Under the nose of an eight-port cage we need a ground contact to the bezel's lower edge, as one part for all ports.

Take the floor's front edge and flat underside as datum, in mm. The floor is 114.25 wide with ports every 14.25. In the middle of each port a latch tongue, with the slits beside it, takes up 6.0 of the width from the front edge to 9.4 back. The tongue dips when a module passes, most at its front end, so nothing may be fixed to it. On the lines between ports, tabs 1 wide and 0.25 thick lie folded against the underside at 5.2 back, reaching 0.9 to one side.

The bezel's edge is 0.475 below the underside, from 2.6 to 4.3 back, and may be 0.15 off either way. Contact is wanted under the tongues too. -55 to 105 °C; 200,000 a year.

The strip can only be fixed between the tongues, yet must touch the bezel beneath them. So its front band is notched 6.2 mm wide at each tongue, back to 3.3 mm, and the arch behind the notch spans the port from one piece of band to the next.

It is extra-hard 301 stainless, 0.05 mm thick, soft enough to give when a tongue dips onto it. The arch stands 0.72 mm down, so the bezel presses it by 0.25 mm, and by 0.10 mm at the widest gap.

Three slots of 0.45 mm split each port's crest into four fingers that stay joined at their tips. Cuts of 0.9 mm part the ports, and notches 3 mm wide from 4 mm back clear the folded tabs. That cuts 3 mm out of the crest at each tab.

The blank is notched and cut off in a progressive die and arched on a multi-slide. Laser spots hold its band to the floor.

The model, in FreeCAD:

```python
"""Bottom spring, drawn upside down: x runs back from the floor's front edge, z down from its underside."""

import math

import FreeCAD as App
import Part
from FreeCAD import Vector

PORTS = 8
PITCH = 14.25
CORNER_R = 0.12
PORT_Y = [(i - (PORTS - 1) / 2) * PITCH for i in range(PORTS)]
DIVIDER_Y = [y + PITCH / 2 for y in PORT_Y[:-1]]
FOIL, FOIL_R = 0.05, 1  # extra-hard strip
ARCH = [(0, 0), (1.5, 0), (2.6, 0.45), (4.2, 0.7), (6.2, 0)]  # back from the front edge, down from the underside; low enough to spring back
RUN_OUT = ARCH[-1][0] + 1  # cuts that end here are open at the finger tips
SPRING_W = PORTS * PITCH
FINGERS_A_PORT = 5
FINGER_PITCH = PITCH / FINGERS_A_PORT
WALL_Y = [-SPRING_W / 2, *DIVIDER_Y, SPRING_W / 2]
LATCH_NOTCH_W, LATCH_NOTCH_L = 6.2, 3.3
PARTING_W, PARTING_X = 0.9, 1.1
TAB_NOTCH_W, TAB_NOTCH_X = 3, 4
BOTTOM_FINGERS, TIP_SLOT_W, TIP_SLOT_X = 4, 0.45, (3.8, 5.6)
CUT_H = 2  # centred on the underside, taller than the arch


def strip_side(midline, radius, offset):
    """The ends of the straights on one side of a bent strip, in order along it, with the middle of each bend."""
    points = [Vector(x, 0, z) for x, z in midline]
    ways = [(b - a).normalize() for a, b in zip(points, points[1:])]
    outs = [Vector(-way.z, 0, way.x) * offset for way in ways]
    side = [points[0] + outs[0]]
    for i, corner in enumerate(points[1:-1]):
        angle = ways[i].getAngle(ways[i + 1])
        setback = radius * math.tan(angle / 2)
        start = corner - ways[i] * setback + outs[i]
        end = corner + ways[i + 1] * setback + outs[i + 1]
        rise = (end - start).Length / 2 * math.tan(angle / 4)
        middle = (start + end) * 0.5 + (ways[i] - ways[i + 1]).normalize() * rise
        side += [start, middle, end]
    side.append(points[-1] + outs[-1])
    return side


def bent_strip(midline, width, radius, thickness):
    """Sheet bent along a midline of (along, out) points, its width centred on y."""
    lower = strip_side(midline, radius + thickness / 2, -thickness / 2)
    upper = strip_side(midline, radius + thickness / 2, thickness / 2)
    outline = [Part.LineSegment(lower[-1], upper[-1]), Part.LineSegment(upper[0], lower[0])]
    for side in (lower, upper):
        outline += [Part.LineSegment(a, b) for a, b in zip(side[::3], side[1::3])]
        outline += [Part.Arc(a, b, c) for a, b, c in zip(side[1::3], side[2::3], side[3::3])]
    edges = Part.sortEdges([curve.toShape() for curve in outline])[0]
    strip = Part.Face(Part.Wire(edges)).extrude(Vector(0, -width, 0))
    return strip.translated(Vector(0, width / 2, thickness / 2))


def slits(ys, width, start, end=RUN_OUT):
    r = width / 2
    z = -CUT_H / 2
    cuts = []
    for y in ys:
        a, b = Vector(start + r, y - r, z), Vector(end - r, y - r, z)
        c, d = Vector(end - r, y + r, z), Vector(start + r, y + r, z)
        outline = [
            Part.LineSegment(a, b),
            Part.Arc(b, Vector(end, y, z), c),
            Part.LineSegment(c, d),
            Part.Arc(d, Vector(start, y, z), a),
        ]
        wire = Part.Wire([curve.toShape() for curve in outline])
        cuts.append(Part.Face(wire).extrude(Vector(0, 0, CUT_H)))
    return cuts


def notches(ys, width, start, end=RUN_OUT):
    cuts = []
    for y in ys:
        box = Part.makeBox(end - start, width, CUT_H, Vector(start, y - width / 2, -CUT_H / 2))
        upright = [e for e in box.Edges if abs(e.tangentAt(e.FirstParameter).z) > 0.9]
        cuts.append(box.makeFillet(CORNER_R, upright))
    return cuts


def between(fingers, pitch, middles=(0,)):
    """The places of the slits in rows of fingers."""
    return [y + (i - fingers / 2) * pitch for y in middles for i in range(1, fingers)]


# Room for each latch and each folded tab; the fingers of a port stay joined at their tips.
result = (
    bent_strip(ARCH, SPRING_W, FOIL_R, FOIL)
    .cut(notches(PORT_Y, LATCH_NOTCH_W, -LATCH_NOTCH_L, LATCH_NOTCH_L))
    .cut(notches(WALL_Y, TAB_NOTCH_W, TAB_NOTCH_X))
    .cut(slits(DIVIDER_Y, PARTING_W, PARTING_X))
    .cut(slits(between(BOTTOM_FINGERS, FINGER_PITCH, PORT_Y), TIP_SLOT_W, *TIP_SLOT_X))
)
Part.show(result)
```
